Please design the piece that goes on the wall first and that a bathroom cabinet then hooks onto. 5,000 a year.

Datum: the cabinet's centre line on the wall, at the height where the hooks rest. Two hooks, 6 mm thick, sit at 342 mm left and right. Each comes through from the front, rests at z = 0 and drops its nose 16 mm behind the bracket, where the nose fills the space from 4 to 15 mm off the wall. The hook's upper side is at z = 16 and slopes down to z = 6 on the nose's wall side; it enters 18 mm higher. The hanger's body starts 20 mm off the wall.

The cabinet's sides stand at 358 mm each way, and a rail's underside is at z = 56. Design load, on one hook: 1,630 N outward with 1,370 N down.

Walls are masonry, or have studs 200 or 300 mm each side of the middle. Installers use 8 mm screws with 24 mm washers. The room is damp.

The hooks sit where there are no studs, so this is a beam that overhangs its screws: up to 140 mm, or 1,630 x 140 = 228,000 Nmm. A flat 4 mm strip of this height would reach about 860 MPa. I press 4 mm S355 into a hat 19 mm deep; with about 1,600 mm³ through the slots it sees 143 MPa. The hat's hollow also gives the noses their 15 mm. Local peaks at slots and windows need a test.

It is 710 x 116 mm. The hooks rest on the lower edges of two 14 x 31 mm windows, which run up over the slope so that a raised hook can enter. They cross bends, so they are pierced after forming.

Two rows of ten slots, 45 mm above and below the middle, keep the washers on flat metal. The slots are 24 mm long at 40 mm pitch, so the gaps between screw positions are narrower than a usual stud. Bends have an 8 mm inside radius. Zinc plating handles the damp.

The part in FreeCAD (millimetres):

```python
"""Wall bracket. It runs along x with its back on z = 0; y is up from its middle."""

import math
import FreeCAD as App
import Part
from FreeCAD import Vector

WIDTH = 746
BOARD = 15
INNER = WIDTH - 2 * BOARD
BRACKET_L = 710
BRACKET_T = 4
BRACKET_R = 8
BRACKET_H = 116
CROWN_H, CROWN_RISE, CROWN_SLOPE = 24, 15, 45
WALL_SLOTS, WALL_PITCH, WALL_SLOT, WALL_HOLE, WALL_HOLE_Y, WALL_HOLE_Z = 5, 40, 24, 8.5, 330, 45  # the outermost slots, from the bracket's middle
WINDOW_W, WINDOW_H, WINDOW_R, WINDOW_Z = 14, 31, 3, 3  # the hook rests on its sill, WINDOW_Z above the bracket's middle
HOOK_OFF = 16
HOOK_Y = INNER / 2 - HOOK_OFF
HANDS = (1, -1)  # right and left along x as one faces the wall, or above and below along y


def tan(degrees):
    return math.tan(math.radians(degrees))


def bracket_hat(high, length):
    crown, run, corner = CROWN_H / 2, CROWN_RISE / tan(CROWN_SLOPE), BRACKET_T / 2 * tan(CROWN_SLOPE / 2)
    half = [(crown - corner, CROWN_RISE), (crown + run - corner, 0), (high / 2, 0), (high / 2, BRACKET_T), (crown + run + corner, BRACKET_T), (crown + corner, CROWN_RISE + BRACKET_T)]
    points = [Vector(-length / 2, y, z) for y, z in half + [(-y, z) for y, z in half[::-1]]]
    hat = Part.Face(Part.makePolygon(points + points[:1])).extrude(Vector(length, 0, 0))
    for corners, radius in (((half[0], half[4]), BRACKET_R), ((half[1], half[5]), BRACKET_R + BRACKET_T)):  # the bends' insides, then their outsides
        middles = [Vector(0, hand * y, z) for y, z in corners for hand in HANDS]
        bends = [min(hat.Edges, key=lambda edge: edge.CenterOfMass.distanceToPoint(middle)) for middle in middles]
        hat = hat.makeFillet(radius, bends)
    return hat


def wall_slot(x, y):
    r, flat = WALL_HOLE / 2, (WALL_SLOT - WALL_HOLE) / 2
    a, b = Vector(x - flat, y - r, 0), Vector(x + flat, y - r, 0)
    c, d = Vector(x + flat, y + r, 0), Vector(x - flat, y + r, 0)
    outline = Part.Wire([
        Part.LineSegment(a, b).toShape(),
        Part.Arc(b, Vector(x + flat + r, y, 0), c).toShape(),
        Part.LineSegment(c, d).toShape(),
        Part.Arc(d, Vector(x - flat - r, y, 0), a).toShape(),
    ])
    return Part.Face(outline).extrude(Vector(0, 0, CROWN_RISE + BRACKET_T))


def window(x):
    box = Part.makeBox(WINDOW_W, WINDOW_H, CROWN_RISE + BRACKET_T, Vector(x - WINDOW_W / 2, WINDOW_Z, 0))
    uprights = [edge for edge in box.Edges if edge.BoundBox.ZLength > 1]
    return box.makeFillet(WINDOW_R, uprights)


WALL_HOLES = [(hand * (WALL_HOLE_Y - k * WALL_PITCH), z) for hand in HANDS for k in range(WALL_SLOTS) for z in (-WALL_HOLE_Z, WALL_HOLE_Z)]

slots = [wall_slot(x, y) for x, y in WALL_HOLES]
windows = [window(hand * HOOK_Y) for hand in HANDS]

result = bracket_hat(BRACKET_H, BRACKET_L).cut(slots + windows)
Part.show(result)
```
